Design the sheet for the stator of a very fast miniature outrunner. Six sheets make one stack, and we use 720,000 a year.

The stack is bonded on a 4.8 mm tube. Around it turn twelve magnets, 2.3 mm high, on an inner diameter of 11.4 mm; the stack should be slightly lower than they are. The winding has nine coils, each of seven turns of 0.3 mm wire, wound through the gaps from outside. Expect about 3.7 µWb in each tooth, as an estimate.

With its propeller the motor reaches 46,000 rpm, so the field in the iron alternates at up to 4,600 Hz. Peak torque is 4.8 mN m. The bearings leave little radial play, but the rotor must never touch.

At 4,600 Hz solid iron would heat up with eddy currents, so the stack is built from 0.35 mm electrical steel. Six sheets give 2.1 mm, just under the magnets. At 720,000 a year the sheet is stamped in a progressive tool: bore first, then the slots, then the outline.

The outside is 11 mm, for an air gap of 0.2 mm. The 4.84 mm bore leaves a film of adhesive on the tube.

Nine teeth of 1.0 mm carry 3.7 µWb through 2.1 mm², which is about 1.8 T. Half of that returns each way through the yoke, whose thinnest place is 0.58 mm, at about 1.5 T.

Each slot has about 3.4 mm² of room for 14 wires, or 1.0 mm² of copper. A filling of 30 % is within reach of winding by needle or hand. The slot mouths are 0.9 mm wide, three times the wire, and the wide tooth tips keep the coils in. Slot corners are rounded by 0.18 mm.

The model, in CadQuery:

```python
"""Stator lamination."""

import math
import cadquery as cq

TUBE_D = 4.8
STATOR_D = 11
SHEET_T = 0.35
TEETH, TOOTH_W, YOKE_D, SHOE_AT, SLOT_MOUTH, SLOT_CORNER = 9, 1, 6.1, 4.85, 0.9, 0.18
STATOR_BORE = TUBE_D + 0.04


def polar(radius, degrees):
    return radius * math.cos(math.radians(degrees)), radius * math.sin(math.radians(degrees))


def stator_slot():
    """Corners of the slot that lies between the tooth along +x and the next; it runs out past the rim."""
    half = 180 / TEETH
    root = cq.Vector(math.sqrt((YOKE_D / 2) ** 2 - (TOOTH_W / 2) ** 2), TOOTH_W / 2)
    middle, aside = cq.Vector(*polar(1, half)), cq.Vector(*polar(1, half - 90))
    lip = middle * ((SHOE_AT - SLOT_MOUTH / 2 * aside.x) / middle.x) + aside * (SLOT_MOUTH / 2)
    side = [root, cq.Vector(SHOE_AT, TOOTH_W / 2), lip, middle * (STATOR_D / 2 + 0.4) + aside * (SLOT_MOUTH / 2)]
    return [(p.x, p.y) for p in side + [middle * (2 * p.dot(middle)) - p for p in side[::-1]]]


def make_lamination():
    corners = stator_slot()
    profile = cq.Sketch().polygon(corners + corners[:1]).vertices().fillet(SLOT_CORNER)
    slot = cq.Workplane("XY").placeSketch(profile).extrude(SHEET_T)
    sheet = cq.Workplane("XY").circle(STATOR_D / 2).circle(STATOR_BORE / 2).extrude(SHEET_T)
    for i in range(TEETH):
        sheet = sheet.cut(slot.rotate((0, 0, 0), (0, 0, 1), i * 360 / TEETH))
    return sheet


result = make_lamination()
```
